This is the back half of a guide robot's yellow jacket. Heights are from the floor; the jacket is elliptical about the vertical axis.

Outside half width × half depth: 228 × 183 from height 458 to 498, 205 × 166 at 648, 168 × 144 at 733, 133 × 131 at 790. A matching front half meets it at the middle plane. Inside, it is fixed to a waist board at 462 to 470, a neck ring near 789 and a 50 mm strip behind each seam. Steel arm rods, 25 across, leave through the seams: the left one level at 650, the right one rising 30° through the side at about 681.

An electronics tray, 236 wide, between heights 495 and 693, must come out backward, and tools must reach screws under a deck at 710. A cover, 270 square, centred at 615, closes that access from outside.

The sleeves are bonded on; 150 N on a hand 450 from the axis reaches the jacket, shared with the rod. Twelve a year.

At 456 mm wide and 332 mm high, and for 12 a year, this is a vacuum-formed shell: V0-grade ABS, 3 mm, painted. Splitting at the widest plane lets the half come straight off its mould. It is trimmed 0.5 mm short of the middle, and the gap is filled over the strip after bonding.

The opening is 250 mm square with 20 mm corner radii. The tray passes with 7 mm at each side, the upper edge at 740 mm leaves the screws below the deck in reach, and the cover laps the skin by 10 mm all round.

The rods pass through 29 mm holes, half in each shell, with 2 mm clearance, so a bending rod does not press on the edge.

The large opening makes this the weaker half. I estimate that a lean of about 155 N on the raised hand brings it to its lasting stress, so 150 N is only just borne and needs a test.

CAD program (CadQuery, mm):

```python
"""Jacket rear. Z = 0 is 478 mm above the floor; the robot faces -y, and its own left is +x."""

from math import cos, hypot, radians, sin
import cadquery as cq

WALL = 3
SEAM = 0.5  # each half of a skin is trimmed so far short of the middle
TUBE = 30
UPRIGHT_X = 110
ROD_D = 25
LEFT_ROD_Z = 650
WAIST_Z = 478
HEM_A, HEM_B, HEM, JACKET_TOP = 228, 183, -20, 312
JACKET_ROWS = [(-40, HEM_A, HEM_B), (-10, HEM_A, HEM_B), (20, HEM_A, HEM_B), (60, 226, 181), (100, 222, 178), (135, 215, 173), (170, 205, 166), (200, 195, 159),
               (230, 182, 151), (255, 168, 144), (275, 155, 139), (295, 142, 134), (312, 133, 131), (328, 128, 128)]  # z, half width, half depth
HATCH_OPENING = (250, 250)
HATCH_R = 20
HATCH_Z = 137
ARM_ROOT = (-150, 0, 178)
ARM_RISE = 30
ROD_HOLE_D = ROD_D + 4
RIGHT_ARM = cq.Plane(ARM_ROOT, xDir=(0, 1, 0), normal=(-cos(radians(ARM_RISE)), 0, sin(radians(ARM_RISE))))
LEFT_ROD = cq.Plane.named("YZ", origin=(UPRIGHT_X + TUBE / 2, 0, LEFT_ROD_Z - WAIST_Z))


def jacket_form(inset=0):
    rings = []
    for k, (z, a, b) in enumerate(JACKET_ROWS):
        below, above = JACKET_ROWS[max(k - 1, 0)], JACKET_ROWS[min(k + 1, len(JACKET_ROWS) - 1)]
        less_a, less_b = (inset * hypot(1, (above[i] - below[i]) / (above[0] - below[0])) for i in (1, 2))
        rings.append(cq.Wire.makeEllipse(a - less_a, b - less_b, cq.Vector(0, 0, z), cq.Vector(0, 0, 1), cq.Vector(1, 0, 0)))
    return cq.Workplane(obj=cq.Solid.makeLoft(rings))


def jacket_half(side):
    """side -1 is the front. The arm rods pass between the halves."""
    half_space = (
        cq.Workplane("XY")
        .box(600, 300, JACKET_TOP - HEM, centered=(True, True, False))
        .translate((0, side * (150 + SEAM), HEM))
    )
    part = jacket_form().cut(jacket_form(WALL)).intersect(half_space)
    for plane in (RIGHT_ARM, LEFT_ROD):
        part = part.cut(cq.Workplane(plane).circle(ROD_HOLE_D / 2).extrude(150))
    return part


hatch = (
    cq.Workplane("XZ", origin=(0, 0, HATCH_Z))
    .rect(*HATCH_OPENING)
    .extrude(-HEM_B - 10)
    .edges("|Y")
    .fillet(HATCH_R)
)

result = jacket_half(1).cut(hatch)
```
